Our robot's spring balancer is a cylinder in three lengths: a cast shell in front, a cast cap behind, and your tube between them. A piston slides in it.

Measure rearward from the shell's end face. The shell has an M344 × 2 thread in a bore 26 mm deep. The cap's front face comes at +272, with the same thread in a bore 34 mm deep. The piston is 323.8 mm across. Its rim, 22 mm long, travels from −10 to +304; at least half of it must stay guided at either end.

In service the springs don't load the tube. During fitting a jack on the cap pulls it lengthwise with up to 82 kN. A lifting lug is welded to its outside and carries 3 kN. Spring grease inside, oil mist outside.

The lug rules out a steel that is hard to weld, so I take S355 and turn the piece from thick seamless tube.

The bore is 324 mm, 0.2 over the piston. It is ground after the lug has been welded, because the heat can pull the wall out of round. The tube runs from −18 to +298. At the rear end of the stroke about 15 of the rim's 22 mm are still guided; in front, all of it.

Between the threads the outside is 350 mm, which makes a shoulder 3 mm high at each end. These seat on the shell and the cap and fix the 272 mm between them. Chamfers of 1 mm help the large fine threads to start.

A thread can't be cut right up to a shoulder: without a groove, the last 3 mm or so stay at 344 mm, won't enter the mating thread and hold each shoulder a millimetre or two off. So there is a groove beside each shoulder, 5 mm wide and 341 mm across, which is just below the thread's root. The wall is weakest there, with about 8,900 mm² left: 82 kN load it with 9 MPa.

CAD program (OpenSCAD, mm):

```openscad
// Balancer tube. z runs rearward along it; the shell's end face, from which the brief measures, lies at z = 168.

$fn = 360;

BAND_END = 168;
TUBE_FROM = 150;
TUBE_TO = 466;
TUBE_D = 350;
TUBE_BORE = 324;
TUBE_THREAD = 344;
CAP_FROM = 440;
UNDERCUT_D = 341;  // a groove beside each shoulder, where the thread runs out
UNDERCUT_W = 5;
CHAMFER = 1;
UNDERCUT_CHAMFER = (TUBE_THREAD - UNDERCUT_D) / 4;  // where the thread meets its undercut

// A solid of revolution about z, from corners (d, z).
module spun(points) {
    rotate_extrude()
        polygon([for (p = points) [p[0] / 2, p[1]]]);
}

// The contour (d, z) of one outside step, with a chamfer a at its start and b at its end.
function step(d, start, end, a = 0, b = 0) = concat(
    [[d - 2 * a, start]],
    a > 0 ? [[d, start + a]] : [],
    b > 0 ? [[d, end - b]] : [],
    [[d - 2 * b, end]]
);

outer = concat(
    step(TUBE_THREAD, TUBE_FROM, BAND_END - UNDERCUT_W, CHAMFER, UNDERCUT_CHAMFER),
    step(UNDERCUT_D, BAND_END - UNDERCUT_W, BAND_END),
    step(TUBE_D, BAND_END, CAP_FROM, CHAMFER, CHAMFER),
    step(UNDERCUT_D, CAP_FROM, CAP_FROM + UNDERCUT_W),
    step(TUBE_THREAD, CAP_FROM + UNDERCUT_W, TUBE_TO, UNDERCUT_CHAMFER, CHAMFER)
);

// The bore, from the rear end back to the front.
inner = [
    [TUBE_BORE + 2 * CHAMFER, TUBE_TO],
    [TUBE_BORE, TUBE_TO - CHAMFER],
    [TUBE_BORE, TUBE_FROM + CHAMFER],
    [TUBE_BORE + 2 * CHAMFER, TUBE_FROM]
];

spun(concat(outer, inner));
```
